A hand-turned stopcock sits in the air tube to the thumb of a therapy glove. This is its body; the plug exists.

Heights are from the tubes' axis:
- two tubes, 6 mm outside and 3 mm bore, arrive in line from opposite sides, square to the plug;
- the plug's shaft is 6 mm across near its top. Below that, on a 3.8 mm waist, it carries a silicone sleeve with a 1.45 mm wall, 6.6 mm outside and 5.2 mm long, centred on the tubes' axis, with a 3 mm hole for the air on each side. The sleeve wants about a fifth of squeeze;
- a ridge of 5.8 mm diameter, 4.45 mm below, must keep the plug in after one push;
- two opposite lugs, each 36° wide and in line with the sleeve's holes, reach 4.75 mm from the plug's axis and hang down to 4.5 mm above. They must stop it at open and shut, 90° apart;
- the underside of the handle's hub is 6.75 mm above, the plug's end 5.9 mm below;
- air from -60 to 130 kPa;
- 30,000 a year.

The sleeve does the sealing, so the bore must stay round and smooth. I mould the body in polycarbonate, which is stiff, with a wall of about 1.7 mm round the plug. The barrel is 9.6 mm across and 12.7 mm high.

The bore is about 6.1 mm at the sleeve, which squeezes its wall by 0.3 mm. It widens to 6.24 mm near the top, as draft for the core and a way in for the sleeve. Below the sleeve a lip narrows it to 5.5 mm. The plug's ridge snaps past and is held by 0.15 mm all round, enough because the air doesn't push the plug out.

Two notches in the rim are each 126° wide. With 36° lugs that leaves 90° of turn. A barb with a 4.1 mm stem stands on each side, with a 2 mm passage through both. The mould parts along the barbs, with a side core through each.

The part in FreeCAD (millimetres):

```python
"""Thumb valve body."""

import math

import FreeCAD as App
import Part
from FreeCAD import Vector

DRAFT = 1
PORT_D = 2
BARREL_D, BARREL_TOP, BARREL_BOTTOM, PLUG_D = 9.6, 6.7, -6, 6  # from the pipe's axis
PLUG_TAPER = 0.12  # on the radius, from the lip up
LIP_TOP = -3.1
LIP_BOTTOM = -4.3
LIP_D = 5.5
VALVE_TURN, LUGS_AT, LUG_ANGLE, LUG_H = 90, (-90, 90), 36, 2.2  # the plug is shut from 50 degrees on
BARB_L, BARB_D, BARB_RIDGE = 5.5, 4.1, 4.5  # for 6 x 3 tube


def along(origin, direction):
    """A place whose z runs in that direction."""
    return App.Placement(Vector(*origin), App.Rotation(Vector(0, 0, 1), Vector(*direction)))


def turned(points):
    """A solid turned about z from its (radius, z) points."""
    outline = [Vector(x, 0, z) for x, z in points]
    face = Part.Face(Part.makePolygon(outline + outline[:1]))
    return face.revolve(Vector(0, 0, 0), Vector(0, 0, 1), 360)


def barb(length=BARB_L, stem=BARB_D, ridge=BARB_RIDGE):
    """A hose barb standing on z = 0."""
    return turned([(0, 0), (stem / 2, 0), (stem / 2, length - 3), (ridge / 2, length - 2.8), (stem / 2, length), (0, length)])


def sector(radius, start, end, z):
    """A sector's outline on the plane z, between two angles from +x."""
    centre = Vector(0, 0, z)
    a, b, c = [
        Vector(radius * math.cos(math.radians(angle)), radius * math.sin(math.radians(angle)), z)
        for angle in (start, (start + end) / 2, end)
    ]
    return Part.Wire([Part.Arc(a, b, c).toShape(), Part.makeLine(c, centre), Part.makeLine(centre, a)])


def barrel():
    """A stopcock's barrel with its outlet barb toward -y, not yet bored."""
    upper = Part.makeCone(BARREL_D / 2, BARREL_D / 2 - 0.1, BARREL_TOP)
    lower = Part.makeCone(BARREL_D / 2 - 0.1, BARREL_D / 2, -BARREL_BOTTOM, Vector(0, 0, BARREL_BOTTOM))
    outlet = barb(BARREL_D / 2 + 0.5 + BARB_L).transformed(along((0, 0, 0), (0, -1, 0)).toMatrix())
    return upper.fuse(lower).fuse(outlet).removeSplitter()


def barrel_bore():
    """The plug's seat, the lip that keeps it in, and the two notches whose ends stop it open and shut."""
    r = PLUG_D / 2
    bore = turned([(0, BARREL_BOTTOM), (r + 0.25, BARREL_BOTTOM), (r + 0.2, LIP_BOTTOM), (LIP_D / 2, LIP_BOTTOM), (LIP_D / 2, LIP_TOP - 0.4), (r, LIP_TOP), (r + PLUG_TAPER, BARREL_TOP - 0.3), (r + PLUG_TAPER + 0.3, BARREL_TOP), (0, BARREL_TOP)])
    height = LUG_H + 0.1
    # moving the sector's tip back along its middle line drafts both of its sides
    back = height * math.tan(math.radians(0.6 * DRAFT)) / math.sin(math.radians((VALVE_TURN + LUG_ANGLE) / 2))
    notches = []
    for at in LUGS_AT:
        floor = sector(BARREL_D / 2 + 0.2, at - LUG_ANGLE / 2, at + VALVE_TURN + LUG_ANGLE / 2, BARREL_TOP - height)
        middle = math.radians(at + VALVE_TURN / 2)
        top = floor.translated(Vector(-back * math.cos(middle), -back * math.sin(middle), height))
        notches.append(Part.makeLoft([floor, top], True, True))
    return bore.multiFuse(notches).removeSplitter()


body, bore = barrel(), barrel_bore()
inlet = barb(BARREL_D / 2 + 0.5 + BARB_L).transformed(along((0, 0, 0), (0, 1, 0)).toMatrix())
valve = body.fuse(inlet).removeSplitter()
valve = valve.cut(bore)
valve = valve.cut(Part.makeCylinder(PORT_D / 2, 30, Vector(0, -15, 0), Vector(0, 1, 0)))

result = valve.removeSplitter()
Part.show(result)
```
